A flat lid closes the coolant channel of a car's inverter, and this part seals it against glycol at 0.8 bar, from -40 °C up. The channel is an oblong with ends of 34 mm radius about two centres 120 mm apart, and a wall 4 mm thick along its middle parts the inflow from the outflow; the lid has the same shape with a radius of 53 mm. The housing bears the gasket only on that wall and on a rim 4.7 mm wide round the channel. Eight M5 screws stand 43 mm out, one beyond each centre on the long axis and three along each side, at 5, 65 and 125 mm from the first centre, each in a steel spacer 10 mm across that holds the lid 2.4 mm off the housing. Yearly need: 300,000.

The spacers fix the gap, so the thickness sets the squeeze. EPDM sheet of 3 mm is pressed to 2.4, or 20%, however hard the screws are tightened. EPDM withstands glycol and stays soft in the cold.

The outline follows the lid, so the edges show whether it lies right. Two windows open the channel, and the 4 mm strip left between them lies on the dividing wall. Without that strip, coolant would take the short way from inlet to outlet through the gap under the lid.

The holes are 10.2 mm, to slip over the spacers. Between a hole and the channel 3.9 mm of rubber is left, the narrowest place of the seal. The pressure lifts the lid with 11,800 mm² x 0.08 MPa = 940 N, only about 120 N a screw. The rubber pushes harder: pressed by 20% it gives roughly 1.5 MPa, which on 2,950 mm² of rim and dividing wall makes 4,400 N, or 550 N a screw. A tightened M5 screw clamps with about 5,000 N, so the lid stays down on its spacers. The gasket is flat and needs no close sizes, so a steel-rule die cuts it from sheet.

The part in FreeCAD (millimetres):

```python
"""Lid gasket. The origin lies on the long axis, 50 mm from the channel's first centre toward the second."""

import FreeCAD as App
import Part
from FreeCAD import Vector

CHANNEL = (-50, 70)
CHANNEL_R = 34
LID_SCREWS = [(-93, 0), (113, 0), *[(x, y) for x in (-45, 15, 75) for y in (-43, 43)]]


def channel(r, height):
    x0, x1 = CHANNEL
    outline = Part.Wire([
        Part.LineSegment(Vector(x0, -r, 0), Vector(x1, -r, 0)).toShape(),
        Part.Arc(Vector(x1, -r, 0), Vector(x1 + r, 0, 0), Vector(x1, r, 0)).toShape(),
        Part.LineSegment(Vector(x1, r, 0), Vector(x0, r, 0)).toShape(),
        Part.Arc(Vector(x0, r, 0), Vector(x0 - r, 0, 0), Vector(x0, -r, 0)).toShape(),
    ])
    return Part.Face(outline).extrude(Vector(0, 0, height))


LID_R = CHANNEL_R + 19
SPACER_HOLE = 10.2
GASKET_FREE = 3


def gasket_windows():
    """A strip between them lies on the divider."""
    strip = Part.makeBox(400, 4, GASKET_FREE, Vector(-200, -2, 0))
    return channel(CHANNEL_R, GASKET_FREE).cut(strip)


gasket = channel(LID_R, GASKET_FREE).cut(gasket_windows())
for x, y in LID_SCREWS:
    gasket = gasket.cut(Part.makeCylinder(SPACER_HOLE / 2, GASKET_FREE, Vector(x, y, 0)))

result = gasket
Part.show(result)
```
